Under the turning head of a welding robot hang the upper legs of four cable loops, side by side, and they must not cross. Take the head's flat ceiling as height 0 and measure angles anticlockwise from the head's front. The legs lie at radii 117.5, 133.5, 153 and 170 mm, are 13, 17, 14 and 12.5 mm thick, and are tied to the ceiling at 222 degrees. From there they run anticlockwise for between 11 and 191 degrees, depending on the head's position, before each bends down in a half circle of 68 mm radius. A fixed shelf passes 35 mm below the ceiling, and the head's side wall stands at radius 180. Inside the lanes the ceiling begins at radius 113, round a gear unit's flange of 110.5 mm radius that reaches 19 mm below the ceiling. The ceiling can be drilled and tapped anywhere over the lanes. Loads are the cables' side pressure and light rubbing, dry, for 1,500 robots a year.

Three ribs are enough to part four cables. They stand at radii 125, 144.5 and 162.5 mm on a flat plate 2.5 mm thick, moulded in polypropylene because the cables slide along them.

With the middle rib at radius 143.5, the second lane would be too tight. It would be 18.5 - 1.8 = 16.7 mm wide at the ribs' roots and 17.3 at their tips, for a leg of 17 that must slide. The middle rib therefore stands at radius 144.5. That gives 17.7 mm at the root and still leaves 0.6 mm to the third leg; between the roots the second leg then runs 0.9 to 1.6 mm further out than at its tie, which it can bend to.

The longest leg ends at 222 + 191 = 413, or 53 degrees. Its bend bulges 68 mm further, about 27 degrees at the middle radius. The plate therefore runs from 236 degrees round to 80.

The ribs end 33 mm below the ceiling, 2 mm above the fixed shelf. They are 1.2 mm thick at the tip and 1.8 mm at the root, a draft of 0.6 degrees a side. With a flat back and all ribs on one face, the mould opens straight.

Four M4 screws hold the plate, at 243, 306, 10 and 73 degrees. They sit at radius 133.5, in the second lane.

The model, in CadQuery:

```python
"""Loop comb. Z points up, with the head's ceiling at z = 179 and the ribs below it; angles run anticlockwise from +X, the head's front, seen from above."""

import math
import cadquery as cq

STOCK = 3
CLEARANCE = {3: 3.4, 4: 4.5, 5: 5.5, 6: 6.6, 8: 9, 10: 11, 12: 13.5, 16: 18}
MAIN_REDUCER = {"spigot": 23, "long": 80}
MOTOR_WALL = 14
MOTOR_GAP = MOTOR_WALL + 3
PEDESTAL_TOP = 125
SWIVEL_MOTOR_Z = PEDESTAL_TOP + MAIN_REDUCER["long"] + MOTOR_GAP
SWIVEL_SEAT = SWIVEL_MOTOR_Z - MOTOR_GAP - MAIN_REDUCER["spigot"]
LANES = {"signal": (117.5, 13), "gas": (133.5, 17), "power": (153, 14), "weld": (170, 12.5)}  # four loops roll side by side: radius and thickness
DIVIDERS = (122, 143.5, 162.5)
DIVIDER_EDGE = 1.2
TROUGH_DRAFT = 0.6
SHELF_TOP = 144
COMB, COMB_RIBS = (236, 80), (125, 144.5, DIVIDERS[2])  # the upper legs' lanes, which turn with the head: from and to, and the ribs between them; the middle one leaves the gas loop room to slide
COMB_PLATE, COMB_SCREW_ANGLES = (114, 175), (243, 306, 10, 73)
GLIDE = 2.5


def polar(radius, angle):
    return radius * math.cos(math.radians(angle)), radius * math.sin(math.radians(angle))


COMB_SCREWS = [polar(LANES["gas"][0], angle) for angle in COMB_SCREW_ANGLES]
DRUM_CEILING = SWIVEL_SEAT - STOCK


def sector(profile, start, finish):
    """A profile revolved about Z from one angle to another."""
    return (
        cq.Workplane("XZ")
        .polyline(profile)
        .close()
        .revolve((finish - start) % 360, (0, 0, 0), (0, 1, 0))
        .rotate((0, 0, 0), (0, 0, 1), start)
    )


def lane_wall(radius, foot, tip):
    edge = DIVIDER_EDGE / 2
    root = edge + abs(tip - foot) * math.tan(math.radians(TROUGH_DRAFT))
    return [(radius - root, foot), (radius + root, foot), (radius + edge, tip), (radius - edge, tip)]


under = DRUM_CEILING - GLIDE
comb = sector([(COMB_PLATE[0], under), (COMB_PLATE[1], under), (COMB_PLATE[1], DRUM_CEILING), (COMB_PLATE[0], DRUM_CEILING)], *COMB)
for radius in COMB_RIBS:
    comb = comb.union(sector(lane_wall(radius, under, SHELF_TOP + 2), COMB[0] + 1, COMB[1] - 1))

screw_holes = (
    cq.Workplane("XY", origin=(0, 0, under))
    .pushPoints(COMB_SCREWS)
    .circle(CLEARANCE[4] / 2)
    .extrude(GLIDE)
)

result = comb.cut(screw_holes)
```
